When a hand truck pushes a 1,200 × 1,000 × 150 mm pallet into a palletizing station, something must stop it squarely. This part reaches out sideways from the station's base, one on each side, 400 a year. Measured from its inner end, the pallet's 1,000 mm edge lies between 19 and 1,019 mm. The inner end is welded to a 12.7 mm flange, the outer end to a thin closing plate, and a 100 mm square pad for a levelling foot is welded underneath, centred on the outer end; the pad's upper face is 38 mm above the floor. The push is 1 kN, at worst at the pallet's far corner, and the foot gives no sideways hold. The stop must catch the pallet's top boards as well as its blocks.

I treat the stop as a cantilever, since the foot only carries weight. The worst push gives 1,000 N × 1.019 m = 1,019 N m at the flange. A mild steel box section 101.6 mm wide and 127 high with a 3.175 mm wall has a section modulus of about 46,000 mm³ sideways, so it sees 22 MPa and keeps its shape when knocked.

Standing on the pad at 38 mm, the 127 mm height brings its top to 165 mm, above the pallet's 150, so the top boards meet a flat face. The length is 1,140 mm, which puts the pad's centre 121 mm beyond the pallet's corner.

It is sawn from stock and powder-coated after welding. Plates close both ends, so a 6 mm vent in the underside, at mid-length, lets air out while they are welded.

CAD program (CadQuery, mm):

```python
"""Pallet stop. z runs along it from the inner end, y is up; the section is centred on the origin."""

import cadquery as cq

w = 101.6
h = 127  # the stop shares the height h and corner radius r of the base's beams
wall = 3.175
r = 8
length = 1140
vent_d = 6

bore = (
    cq.Workplane("XY")
    .rect(w - 2 * wall, h - 2 * wall)
    .extrude(length)
    .edges("|Z")
    .fillet(r - wall)
)

tube = (
    cq.Workplane("XY")
    .rect(w, h)
    .extrude(length)
    .edges("|Z")
    .fillet(r)
    .cut(bore)
)

# vent through the lower wall, at mid-length
vent = (
    cq.Workplane("XZ", origin=(0, -h / 2, length / 2))
    .workplane(offset=1)
    .circle(vent_d / 2)
    .extrude(-(2 * wall + 1))
)

result = tube.cut(vent)
```
